On the main shaft of a three-pole load break switch, a pair of arms at each pole drives the pull rod that opens and closes the blades. This is one arm; six go into a switch, so 12,000 a year.
- Shaft: 30 mm, turning 58°.
- Pin: 8 mm, 80 mm from the shaft's axis, through both arms in line.
- The rod's eye, 19 mm wide, runs between the arms, whose inner faces stand 20 mm apart. A sleeve 36 mm across fills that gap round the shaft and is joined to both.
- At the end of closing the rod loads the pair with an estimated 1.7 kN, at 40° to the arms.
- The arms then point 28° toward the wall, which lies 70 mm from the shaft's axis.
- Dry room, 2,000 operations.
- Press dies are allowed, since the piece repeats on every pole.

At 12,000 a year a blanking die pays, so the arm is a flat blank of 5 mm S235, which also welds readily to the shaft.

Each arm takes half of 1.7 kN. Across the arm that is 850 x sin 40° = 546 N. The 18 mm wide shank is weakest where it leaves the eye, 58 mm from the pin: 546 x 58 / 270 mm³ = 117 MPa. With 7 MPa from the load along the arm, that is about half of the steel's yield stress. Fillets of 5 mm ease the step from eye to shank.

The eye is 42 mm across. That leaves a 3 mm ledge round the 36 mm sleeve for its weld. The 30.2 mm bore slides along the shaft to its pole before welding.

Welding pulls the arms slightly, so the 8 mm pin holes are punched small and reamed through both arms afterwards. With its 9 mm end radius the arm stays 23 mm off the wall when closed.

The part in build123d (millimetres):

```python
"""Crank arm."""

from functools import cache
from math import acos, atan2, cos, degrees, dist, radians, sin
from build123d import *

SHAFT_D = 30
WELD_BORE = SHAFT_D + 0.2
CRANK_R = 80
CRANK_T = 5
CRANK_W = 18
CRANK_EYE_D = 42
CRANK_PIN_D = 8
ORIGIN = (0, 0)


def polar(r, angle, about=ORIGIN):
    return about[0] + r * cos(radians(angle)), about[1] + r * sin(radians(angle))


def heading(a, b):
    return degrees(atan2(b[1] - a[1], b[0] - a[0]))


def lobes(*circles):
    """A face stretched round circles (u, v, radius), taken anticlockwise."""
    ways = [heading(a, b) - degrees(acos((a[2] - b[2]) / dist(a[:2], b[:2]))) for a, b in zip(circles, circles[1:] + circles[:1])]
    with BuildSketch() as sketch:
        with BuildLine():
            for k, (a, b) in enumerate(zip(circles, circles[1:] + circles[:1])):
                CenterArc(a[:2], a[2], ways[k - 1], (ways[k] - ways[k - 1]) % 360)
                Line(polar(a[2], ways[k], a), polar(b[2], ways[k], b))
        make_face()
    return sketch.sketch


def sharp_corners(sketch):
    """The corners of a sketch under way at which its edges don't run on smoothly."""
    ways = {v: [e.tangent_at(v.center()) for e in sketch.edges() if v in e.vertices()] for v in sketch.vertices()}
    return [v for v, (first, *others) in ways.items() if any(abs(first.dot(other)) < 0.999 for other in others)]


def drill(d, *places, plane=Plane.XY, depth=2000):
    """Holes square to a plane, reaching half of depth to each side of it."""
    with Locations(plane), Locations(*places):
        Cylinder(d / 2, depth, mode=Mode.SUBTRACT)


@cache
def make_crank_arm():
    with BuildPart() as arm:
        with BuildSketch() as sketch:
            Circle(CRANK_EYE_D / 2)
            add(lobes((0, 0, CRANK_W / 2), (CRANK_R, 0, CRANK_W / 2)))
            fillet(sharp_corners(sketch), CRANK_T)
        extrude(amount=CRANK_T / 2, both=True)
        drill(WELD_BORE, ORIGIN)
        drill(CRANK_PIN_D, (CRANK_R, 0))
    return arm.part


result = make_crank_arm()
```
